The servo that works a rover's gripper stands against the front of a 24 mm wide beam, its shaft upright. Four M4 screws on a 16 mm square come through the beam into the servo's back. A cradle between beam and servo must also hold the case at its top and bottom, so that the threads in its plastic back don't take every knock alone. The case is 26.2 mm high and 20 mm deep, and its top and bottom edges are rounded to a radius of 1.5 mm. Its top and bottom each have an M2.5 thread, 10 mm from its back and 2 mm to one side of the square's centre. The shaft stands 14 mm to the other side and carries an 18 mm disc at each end, from 0.3 mm off the case outward. The servo stalls at 0.45 N m. Indoors; 20,000 a year.

The cradle is a web with two lugs, stamped from 1.5 mm 5052. The strip carries the web while one station folds both lugs. The web is clamped between beam and servo by the four screws that are there anyway, through 4.1 mm holes. Two of these holes lie beside the lugs, with their edges only 1.7 mm from where the bends start; it takes about 3 mm, twice the sheet, to keep a hole round in the fold. The screws have just 0.1 mm of play, so the next station pierces the holes after the fold. It pierces all four at once, so that one tool holds their square; its punches come down between the lugs and pass them by 3.2 mm.

The lugs stand 26.5 mm apart inside. That gives the case 0.15 mm on each side, so it slides in and the small screws draw the lugs onto it. They reach forward as far as the case does.

The discs at the shaft's ends turn at the same height as the lugs. Each lug is therefore only 15 mm wide and set 4.5 mm off the middle, away from the shaft, which leaves 2 mm between its edge and the disc. The screw holes are 2.7 mm.

CAD program (build123d, mm):

```python
"""Servo cradle, lying on its back. The origin is the middle of the screws' square, on the web's face toward the beam; z points forward, and y runs along the servo's shaft, which stands at x = -14."""

import math
from build123d import *

grid = 8
hole_d = 4.1  # M4 clearance
strip_w = 3 * grid
thin_t = 1.5
corner_r = 2
fork_play = 0.15  # on each side, between a folded fork and what it spans
servo_w = 20
servo_h = 26.2
servo_holes = (6, 14, 22)
servo_cap_hole = 16


def sin(a):
    return math.sin(math.radians(a))


def cos(a):
    return math.cos(math.radians(a))


def spots(columns, rows):
    return [(x, y) for x in columns for y in rows]


pair = (-grid, grid)


def bend(start, width, angle, t):
    """The bend that leaves a sheet along the x of start and turns toward its z, and the plane of the next leg."""
    centre, x, z = start.origin + start.z_dir * 2 * t, start.x_dir, start.z_dir
    with BuildPart() as knee:
        with BuildSketch(Plane(start.origin + z * t / 2, start.y_dir, x)):
            Rectangle(width, t)
        revolve(axis=Axis(centre, -start.y_dir), revolution_arc=angle)
    inward = z * cos(angle) - x * sin(angle)
    return knee.part, Plane(centre - inward * 2 * t, x * cos(angle) + z * sin(angle), inward)


def leg(length, width, holes, radius=corner_r, d=hole_d):
    """A pierced leg from x = 0, with its far corners rounded."""
    with BuildSketch() as face:
        Rectangle(length, width, align=(Align.MIN, Align.CENTER))
        fillet(face.vertices().group_by(Axis.X)[-1], radius)
        with Locations(*holes):
            Circle(d / 2, mode=Mode.SUBTRACT)
    return face.sketch


back, inside = 2 * thin_t, servo_h / 2 + fork_play - thin_t
lug_x, lug_w = 4.5, 15
with BuildPart() as part:
    with BuildSketch():
        Rectangle(strip_w, 2 * inside)
        with Locations(*spots(pair, pair)):  # pierced after the fold, which would pull the two beside the lugs out of round
            Circle(hole_d / 2, mode=Mode.SUBTRACT)
    extrude(amount=thin_t)
    for side in (1, -1):
        knee, lug = bend(Plane((lug_x, side * inside, 0), (0, side, 0), (0, 0, 1)), lug_w, 90, thin_t)
        add(knee)
        hole = (thin_t + servo_w / 2 - back, side * (lug_x - servo_cap_hole + servo_holes[1]))
        extrude(lug * leg(thin_t + servo_w - back, lug_w, [hole], d=2.7), thin_t)

result = part.part
```
